Radio noise leaks through the gap between a metal module port and the bracket in front of it, and this part has to close that gap electrically on a server network card. With x measured back from the port's mouth, y from its middle and z from the board's top, the port is 14.5 wide outside and runs from z 0.25 to 9.7; its mouth has notches 2.6 wide and 0.15 deep in the middle of the top and of each side (z 4.975). The bracket slides on from the front and stops with its opening, 15.25 wide and z -0.4 to 10.1, at x 3.5 to 4.36. A latch tongue 6 wide under the port's middle must stay free to move down; on both sides of it the board's edge stands at x 5.4. The part is laser-welded to the port, in spots all along its band, before the bracket goes on. The fit should need only a few newtons, and 400,000 are made a year.

Light contact at many points asks for thin spring strip: phosphor bronze, 0.06 mm, stamped and folded in a progressive die, then nickel-plated.

A band 1 mm wide wraps the top and sides and returns 3.6 under each lower corner. That leaves 6.9 mm open in the middle for the latch tongue. Three hooks, 2.4 wide, fold into the mouth's notches and set how far the collar goes on.

Thirteen fingers run back from the band: five on top, three on each side and one under each corner. They rise towards the rear, so the bracket rides up them as it slides on. Each is 2.4 wide and climbs over a run of 3.1 to 0.35 more than the gap. Pressed in by that 0.35, a finger gives 3 x 110,000 x 0.0000432 / 3.1³ x 0.35 = 0.17 N, about 2 N for all thirteen. The bending stress is near 360 MPa, which hard strip takes elastically.

CAD program (CadQuery, mm):

```python
"""EMI collar."""

from math import atan2, cos, degrees
import cadquery as cq

BOARD_T = 1.57
CAGE_W = 14
CAGE_H = 8.95
CAGE_T = 0.25
FLOOR_Z = 0.5
CAGE_TOP = FLOOR_Z + CAGE_H + CAGE_T
COLLAR_T, COLLAR_R, COLLAR_BAND, COLLAR_RETURN = 0.06, 0.2, 1, 3.6
COLLAR_X = COLLAR_R + COLLAR_T
HOOK_W = 2.4
HOOK_L = 0.1
FINGER_W, FINGER_PITCH, FINGER_L = 2.4, 2.75, 4.1
FINGER_RUN, FINGER_PRELOAD, UNDER_L = 3.1, 0.35, 3.8  # drawn free; the opening presses each crest in by the preload
OPENING_W, OPENING_H, OPENING_Z = 15.25, 10.5, BOARD_T - 0.4  # SFP bezel opening, at its greatest height
NORTH = (0, 1)
SOUTH = (0, -1)


def outward(way, along, out, radius=0):
    return (way[0] * out, along, radius) if way[0] else (along, way[1] * out, radius)


def tab(middle, width, length, radius):
    a, b = middle - width / 2, middle + width / 2
    return [(a, 0, 0), (a, length, radius), (b, length, radius), (b, 0, 0)]


def panel(corners, t):
    body = cq.Workplane("XY").polyline([c[:2] for c in corners]).close().extrude(t)
    for u, v, radius in corners:
        if radius:
            body = body.edges(cq.selectors.NearestToPointSelector((u, v, t / 2))).fillet(radius)
    return body


def flange(way, at, angle, corners, flanges=(), t=COLLAR_T, r=COLLAR_R):
    """Returns a bend, its panel and the flanges on that, in the frame of the panel it grows from."""
    body = panel([outward(way, *c) for c in corners], t)
    for further in flanges:
        body = body.union(further)

    edge = cq.Vector(way[0] * at, way[1] * at, 0)
    centre = edge + cq.Vector(0, 0, t + r if angle > 0 else -r)
    axis = cq.Vector(way[0], way[1], 0).cross(cq.Vector(0, 0, 1))
    ends = [outward(way, c[0], at)[:2] for c in (corners[0], corners[-1])]
    root = cq.Face.makeFromWires(
        cq.Wire.makePolygon([(*ends[0], 0), (*ends[1], 0), (*ends[1], t), (*ends[0], t)], close=True)
    )
    bend = cq.Solid.revolve(root, abs(angle), centre, centre + axis if angle > 0 else centre - axis)
    bent = cq.Location(centre) * cq.Location(cq.Vector(0, 0, 0), axis, angle) * cq.Location(edge - centre)
    return cq.Workplane(obj=bend).union(cq.Workplane(obj=body.val().moved(bent)))


COLLAR_PLANE = cq.Plane(origin=(COLLAR_X, 0, CAGE_TOP), xDir=(0, -1, 0), normal=(0, 0, 1))
COLLAR_Y = CAGE_W / 2 + CAGE_T - COLLAR_R
COLLAR_SIDE = CAGE_H + 2 * CAGE_T - 2 * COLLAR_R
COLLAR_TOP = tab(0, 2 * COLLAR_Y, COLLAR_BAND, 0)


def fingers(middle, count, gap, length=FINGER_L):
    slope = atan2(gap - COLLAR_T + FINGER_PRELOAD, FINGER_RUN)
    ramp = FINGER_RUN / cos(slope)
    places = [middle + (k - (count - 1) / 2) * FINGER_PITCH for k in range(count)]
    return [flange(NORTH, COLLAR_BAND, degrees(slope), tab(u, FINGER_W, ramp, 0),
                   [flange(NORTH, ramp, -degrees(slope), tab(u, FINGER_W, length - FINGER_RUN - 0.1, 0.5))]) for u in places]


def hook(middle):
    return flange(SOUTH, 0, -90, tab(middle, HOOK_W, HOOK_L, 0))


def collar_side(side):
    def band(length):
        return tab(COLLAR_BAND / 2, COLLAR_BAND, length, 0)
    middle = side * COLLAR_SIDE / 2
    under = flange((side, 0), COLLAR_SIDE, -90, band(COLLAR_RETURN),
                   fingers(side * COLLAR_RETURN / 2, 1, BOARD_T + FLOOR_Z - CAGE_T - OPENING_Z, UNDER_L))
    return flange((side, 0), COLLAR_Y, -90, band(COLLAR_SIDE), [*fingers(middle, 3, (OPENING_W - CAGE_W) / 2 - CAGE_T), hook(middle), under])


COLLAR_FLANGES = [*fingers(0, 5, OPENING_Z + OPENING_H - BOARD_T - CAGE_TOP), hook(0), collar_side(1), collar_side(-1)]

collar = panel(COLLAR_TOP, COLLAR_T)
for f in COLLAR_FLANGES:
    collar = collar.union(f)

result = cq.Workplane(obj=collar.val().moved(cq.Location(COLLAR_PLANE)))
```
